We want the bevel pinion's bearings built up on the bench and put into the gear housing as a unit. Datum: the machined seat on the housing wall, 90 mm wide, round a 62 mm bore 29 mm deep. Four M6 threads lie on a 75 mm circle. Two taper bearing cups, 52 mm outside and 13 mm wide, go back to back. Their backs, which reach in to 42 mm, stand 6.75 and 15.75 mm inside the datum. A gear turns 11.5 mm outside the datum, and screw heads of 3.3 mm must pass under it. The pinion's teeth press sideways with 4.5 kN, 41 mm inside the datum. Gear oil all round. 2,000 a year.

The overhung 4.5 kN tips the pinion, so the two cups must be truly in line. I turn a flanged sleeve from C45 and grind both cup seats in one holding.

The body is 61.96 mm for the 62 mm bore and 30 mm long. The seats are 51.96 mm, a light press fit that leaves a wall of 5 mm, backed by the housing. Between them stands a 9 mm land with a 44 mm bore. It takes the thrust of both cups and leaves about 1 mm of each back bare, so a worn cup can be driven out.

The flange is 88 mm wide and 7 mm thick, with four 6.6 mm holes. With 3.3 mm screw heads it stands 10.3 mm high, 1.2 mm under the gear. It also reaches 0.75 mm beyond the outer cup's 6.25 mm overhang and so supports its whole width, with room for the lead-in.

The part in OpenSCAD (millimetres):

```openscad
// Pinion cartridge. The datum, the seat on the housing wall, is at z = 87, and +Z points out of it toward the gear; z = 0 is where the pinion's axis meets the bevel wheel's.

$fn = 192;
eps = 0.01;

PRESS = 0.04;
PLAY = 0.04;
LEAD = 0.5;  // lead-in chamfer
CLEAR_M6 = 6.6;
TAPER_BEARING = [25, 52, 16.25];
SHIM = 0.5;  // packs of DIN 988 shims, made up in steps of 0.05 at assembly
PINION_BACK = 54.5;
SPACER_L = 9;
INNER_CONE = PINION_BACK + SHIM;
OUTER_CONE = INNER_CONE + 2 * TAPER_BEARING[2] + SPACER_L;
CARTRIDGE_D = 62;
CARTRIDGE_THROAT = 44;
CARTRIDGE_FLANGE = [88, 7];
CARTRIDGE_BOLTS = 75;
CARTRIDGE_FROM = 57;
CARTRIDGE_SEAT = 87;

// [diameter, z] or [diameter, z, chamfer] corners as a list of [radius, z] points.
function chamfered(corners) =
    let (n = len(corners), flat = [for (c = corners) [c[0] / 2, c[1]]])
    [for (i = [0 : n - 1])
        let (c = corners[i], p = flat[i], near = [flat[(i + n - 1) % n], flat[(i + 1) % n]])
        each len(c) > 2 ? [for (q = near) p + (q - p) / norm(q - p) * c[2]] : [p]];

module circle_of(diameter, count, start = 0) {
    for (k = [0 : count - 1])
        rotate([0, 0, start + 360 * k / count])
            translate([diameter / 2, 0, 0])
                children();
}

CUP_SEAT_D = TAPER_BEARING[1] - PRESS;
CUP_SEATS = [INNER_CONE + TAPER_BEARING[2], OUTER_CONE - TAPER_BEARING[2]];
CARTRIDGE_BACK = CARTRIDGE_SEAT + CARTRIDGE_FLANGE[1];
CARTRIDGE_OUTSIDE = [
    [CARTRIDGE_D - PLAY, CARTRIDGE_FROM, 1],
    [CARTRIDGE_D - PLAY, CARTRIDGE_SEAT],
    [CARTRIDGE_FLANGE[0], CARTRIDGE_SEAT, LEAD],
    [CARTRIDGE_FLANGE[0], CARTRIDGE_BACK, LEAD]
];
CARTRIDGE_INSIDE = [
    [CUP_SEAT_D, CARTRIDGE_BACK, LEAD],
    [CUP_SEAT_D, CUP_SEATS[1]],
    [CARTRIDGE_THROAT, CUP_SEATS[1]],
    [CARTRIDGE_THROAT, CUP_SEATS[0]],
    [CUP_SEAT_D, CUP_SEATS[0]],
    [CUP_SEAT_D, CARTRIDGE_FROM, LEAD]
];

module cartridge() {
    difference() {
        rotate_extrude()
            polygon(chamfered(concat(CARTRIDGE_OUTSIDE, CARTRIDGE_INSIDE)));
        translate([0, 0, CARTRIDGE_SEAT - eps])
            circle_of(CARTRIDGE_BOLTS, 4, 45)
                cylinder(h = CARTRIDGE_FLANGE[1] + 2 * eps, d = CLEAR_M6);
    }
}

cartridge();
```
